A servo motor's encoder needs a removable cover that keeps out coolant to IP67 and takes knocks in a parcel. It seats on a flat pad, 92 mm square with cut corners, with four M4 threads in a 72 mm square. From that pad, the encoder is 48 mm across and 22 mm high; its two feet reach 36.5 mm from the axis, and its plug and looped wires rise to 31.5 mm. The cover also carries a ten-pin receptacle that faces upward, square to the motor's axis: 21 mm flange, four M2.5 screws in a 15.2 mm square, a rear body 12.5 mm across and 11 mm long, and a 13 × 1.5 mm O-ring beneath it. The cover may rise 45 mm from the pad. We need 10,000 a year.

Knocks and a thread-bearing connector seat speak for metal, and the volume for die casting in A380. A round cap with 2.5 mm walls gives 38.5 mm of inside radius at the pad, 2 mm more than the feet need. It is 36 mm high, which leaves 33.5 mm inside for the wire loops.

A tower on one side ends in a milled seat 46 mm from the axis. The receptacle passes through a 13 mm hole there. Its O-ring lies in a recess 1.15 mm deep, so it is squeezed by 0.35 mm. The M2.5 threads are blind, so they can't leak.

The rim has a recess 87 mm across and 1.5 mm deep for a 2 mm gasket, while the corners of the 4 mm flange bear metal to metal on the pad and fix the squeeze. The M4 screws stand in those corners, outside the seal, and need no seals of their own.

CAD program (FreeCAD, mm):

```python
"""Encoder cover. z = 0 lies on the pad and z runs away from it along the motor's axis; y points up, the way the receptacle faces.

PAD_Z, SIGNAL_Z and MOTOR_END are measured from the motor's mounting face, 160 mm in front of the pad.
"""

import math
import FreeCAD as App
import Part
from FreeCAD import Vector

STOCK = 0.6  # left on faces that are machined
DRAFT = 1.5
CLEARANCE = {2.5: 2.9, 3: 3.4, 4: 4.5, 5: 5.5, 6: 6.6}
TAP_DRILL = {2.5: 2.05, 3: 2.5, 4: 3.3, 5: 4.2, 6: 5}
PAD_Z = 160
PAD_W, PAD_CORNER = 92, 10
COVER_SCREW_PITCH = 72
GASKET_GAP = 1.5
MOTOR_END = 196
COVER_H = MOTOR_END - PAD_Z
COVER_RECESS_D = 87  # holds the gasket; the flange's corners bear on the pad
COVER_D, COVER_WALL, COVER_FLANGE = 82, 2.5, 4
TOWER_W, TOWER_TOP = 25, 46
SIGNAL_Z = 184
SIGNAL_SCREW_PITCH = 15.2
SIGNAL_HOLE = 13
SIGNAL_TAIL = 11
SIGNAL_TAP = (6, 6.9)  # blind: thread and drill depth
SIGNAL_SEAT_D = 16.5
SIGNAL_SEAT_DEPTH = 1.15


def lean(height, degrees):
    return height * math.tan(math.radians(degrees))


def square(pitch):
    return [(x * pitch / 2, y * pitch / 2) for x, y in ((1, 1), (-1, 1), (-1, -1), (1, -1))]


COVER_SCREWS = square(COVER_SCREW_PITCH)
SIGNAL_SCREWS = square(SIGNAL_SCREW_PITCH)


def rounded_wire(points, radius, z):
    """A closed convex outline at height z with all its corners rounded."""
    corners = [Vector(x, y, z) for x, y in points]
    arcs = []
    for k, corner in enumerate(corners):
        before = (corner - corners[k - 1]).normalize()
        after = (corners(k + 1) if callable(corners) else corners[(k + 1) % len(corners)]) - corner
        after.normalize()
        half_turn = before.getAngle(after) / 2
        setback = radius * math.tan(half_turn)
        inward = (after - before).normalize()
        middle = corner + inward * (radius / math.cos(half_turn) - radius)
        arcs.append((corner - before * setback, middle, corner + after * setback))
    edges = []
    for k, (start, middle, end) in enumerate(arcs):
        edges.append(Part.Arc(start, middle, end).toShape())
        edges.append(Part.LineSegment(end, arcs[(k + 1) % len(arcs)][0]).toShape())
    return Part.Wire(edges)


def pad_outline(inset, z):
    a = PAD_W / 2 - inset
    b = a - (PAD_CORNER - inset * (2 - math.sqrt(2)))
    points = [(a, -b), (a, b), (b, a), (-b, a), (-a, b), (-a, -b), (-b, -a), (b, -a)]
    return rounded_wire(points, 3 - inset, z)


def tower_outline(inset, z):
    x = (TOWER_W + 1) / 2 - inset
    low, high = inset, TOWER_TOP + 0.85 - inset
    return rounded_wire([(x, low), (x, high), (-x, high), (-x, low)], 2.5 - inset, z)


def encoder_cover_casting():
    room = COVER_D / 2 - COVER_WALL
    base = Vector(0, 0, -STOCK)

    casting = Part.makeCone(COVER_D / 2, COVER_D / 2 - lean(COVER_H, DRAFT), COVER_H + STOCK, base)
    casting = casting.makeFillet(3, [e for e in casting.Edges if e.CenterOfMass.z > COVER_H - 0.01])

    flange = Part.makeLoft(
        [pad_outline(0, -STOCK), pad_outline(lean(COVER_FLANGE + STOCK, DRAFT), COVER_FLANGE)], True, True)
    casting = casting.fuse(flange).removeSplitter()
    foot = [e for e in casting.Edges
            if isinstance(e.Curve, Part.Circle) and e.Curve.Radius > COVER_D / 4
            and abs(e.CenterOfMass.z - COVER_FLANGE) < 0.01]
    casting = casting.makeFillet(1.5, foot)

    tower = Part.makeLoft(
        [tower_outline(0, -STOCK), tower_outline(lean(COVER_H + STOCK, 0.9), COVER_H)], True, True)
    casting = casting.fuse(tower).removeSplitter()

    top = COVER_H - COVER_WALL
    cavity = Part.makeCone(room, room - lean(COVER_H, DRAFT), top + STOCK, base)
    cavity = cavity.makeFillet(1, [e for e in cavity.Edges if e.CenterOfMass.z > top - 0.01])
    recess = Part.makeCone(COVER_RECESS_D / 2 - 0.3, COVER_RECESS_D / 2 - STOCK, GASKET_GAP, base)
    return casting.cut(cavity).cut(recess)


cover = encoder_cover_casting()
cover = cover.cut(Part.makeBox(120, 120, 2, Vector(-60, -60, -2)))
cover = cover.cut(Part.makeCylinder(COVER_RECESS_D / 2, GASKET_GAP))
for x, y in COVER_SCREWS:
    cover = cover.cut(Part.makeCylinder(CLEARANCE[4] / 2, COVER_FLANGE + 2, Vector(x, y, -1)))

seat = Vector(0, TOWER_TOP, SIGNAL_Z - PAD_Z)
inward = Vector(0, -1, 0)
cover = cover.cut(Part.makeBox(TOWER_W + 5, 2, TOWER_W, seat - Vector((TOWER_W + 5) / 2, 0, TOWER_W / 2)))
cover = cover.cut(Part.makeCylinder(SIGNAL_HOLE / 2, SIGNAL_TAIL, seat, inward))
cover = cover.cut(Part.makeCylinder(SIGNAL_SEAT_D / 2, SIGNAL_SEAT_DEPTH, seat, inward))
for x, z in SIGNAL_SCREWS:
    screw = seat + Vector(x, 0, z)
    cover = cover.cut(Part.makeCylinder(2.5 / 2, SIGNAL_TAP[0], screw, inward))
    cover = cover.cut(Part.makeCylinder(TAP_DRILL[2.5] / 2, SIGNAL_TAP[1], screw, inward))

result = cover.removeSplitter()
Part.show(result)
```
